- Closes the open end of a hollow plastic handle, and keeps a loose hinge pin inside.
- Datum: centre of the opening, in the plane of its rim; depths run inward, mm.
- Opening: a slot with round ends, 61 x 12, 7 deep, with 0.6° draft. A 0.3 ledge runs round its bottom.
- Two lugs inside, 4.4 wide, centred at x = -3.5 on the upper side and x = 3.5 on the lower. Each reaches from the wall to 4.8 from the long centre line; its back face is 17 deep.
- Pin: 4 across, on the long centre line, 24.5 from the middle. Its end must not come nearer the rim than 4.
- Loads: only handling, and the pin sliding against it. It should be pushed in by hand, either way round, and stay in.
- 100,000 a year; the outside is in view.

Pushed in once and never opened, the cap can snap in place without screws. It is moulded in ABS, which is springy and gives a good face.

A shallow cup, 60.9 x 11.9, fills the opening with 0.05 mm a side and lands on the ledge, so its face is flush. Face and skirt are 1.8 and about 1.2 mm thick.

Two hooks catch behind the lugs, 17.2 mm down, with 0.2 mm to spare. Each leg is joined to the skirt as far as its rim, 7 mm down, and is 1.7 mm thick there. It bends by up to 0.55 mm over the free 10.2 mm below: 1.5 × 1.7 × 0.55 / 10.2² = 1.3% strain. ABS yields at 2% or more, so it bears this in a single push. The barbs have square backs, so they do not slip out under a pull.

The hooks sit opposite each other about the centre, and there is a small stud at both ends. The cap therefore fits either way round, and one stud always stops the pin 4 mm below the rim.

The model, in OpenSCAD:

```openscad
// Cap. Its face lies on z = 0 and its skirt seats in the handle's opening, toward -z; either way round, the hooks catch and a stud stops the hinge pin.

$fn = 96;

INSIDE_R = 0.6;  // in the corners of mouldings
PLATFORM_L = 65;
PLATFORM_H = 16;
PLATFORM_W = 50;
WALL = 2;
DRAFT = 0.6;
END_X = (PLATFORM_L - PLATFORM_H) / 2;
PIN_L = 45;
PIN_PLAY = 1;
MOUTH_H = PLATFORM_H - 2 * WALL;
CAP_T = 1.8;
CAP_DEPTH = 7;
CAP_PLAY = 0.1;
CAP_SKIRT = 1.2;
// the cap's two hooks
HOOK_X = -3.5;
HOOK_Y = 4.8;
HOOK_W = 4.4;
HOOK_T = 1.8;
HOOK_LEAD = 3;
BARB = 0.55;
LUG_Z = 8;
HOOK_L = PLATFORM_W / 2 - LUG_Z + 0.2;
eps = 0.01;

// A leg that hangs from the cap, with a square barb past the lug's edge at y = 0.
module hook() {
    leg_l = HOOK_L + HOOK_LEAD - CAP_T;
    inset = 2 * leg_l * tan(DRAFT);

    translate([0, 0.1 - HOOK_T / 2, -CAP_T + eps])
        mirror([0, 0, 1])
            linear_extrude(height = leg_l + eps, scale = [1 - inset / HOOK_W, 1 - inset / HOOK_T])
                square([HOOK_W, HOOK_T], center = true);

    // barb
    rotate([90, 0, 90])
        linear_extrude(height = HOOK_W - 0.6, center = true)
            polygon([
                [-BARB, -HOOK_L],
                [-BARB, -HOOK_L - HOOK_LEAD],
                [BARB, -HOOK_L - 0.5],
                [BARB, -HOOK_L]
            ]);
}

// Stretches a round shape into a slot between the two ends.
module slot() {
    hull()
        for (x = [-END_X, END_X])
            translate([x, 0, 0])
                children();
}

module body() {
    r = (MOUTH_H - CAP_PLAY) / 2;
    translate([0, 0, -CAP_DEPTH])
        slot()
            cylinder(h = CAP_DEPTH, r1 = r - CAP_DEPTH * tan(DRAFT), r2 = r);
}

module cavity() {
    taper = 1;
    steps = 12;
    r = MOUTH_H / 2 - CAP_SKIRT;
    h = CAP_DEPTH - CAP_T;
    // centre of the fillet under the cap's face
    fillet_z = h - INSIDE_R;
    fillet_x = r - fillet_z * tan(taper) - INSIDE_R / cos(taper);

    translate([0, 0, -CAP_DEPTH])
        slot()
            rotate_extrude()
                polygon(concat(
                    [[0, -eps], [r, -eps], [r, 0]],
                    [for (i = [0:steps])
                        let (a = taper + (90 - taper) * i / steps)
                        [fillet_x + INSIDE_R * cos(a), fillet_z + INSIDE_R * sin(a)]],
                    [[0, h]]
                ));
}

module studs() {
    stud_l = PLATFORM_W - PIN_L - PIN_PLAY - CAP_T;
    for (x = [-END_X, END_X])
        translate([x, 0, -CAP_T - stud_l])
            cylinder(h = stud_l + eps, r1 = CAP_SKIRT - stud_l * tan(2), r2 = CAP_SKIRT);
}

module cap() {
    difference() {
        body();
        cavity();
    }
    studs();
    for (a = [0, 180])
        rotate([0, 0, a])
            translate([HOOK_X, HOOK_Y, 0])
                hook();
}

cap();
```
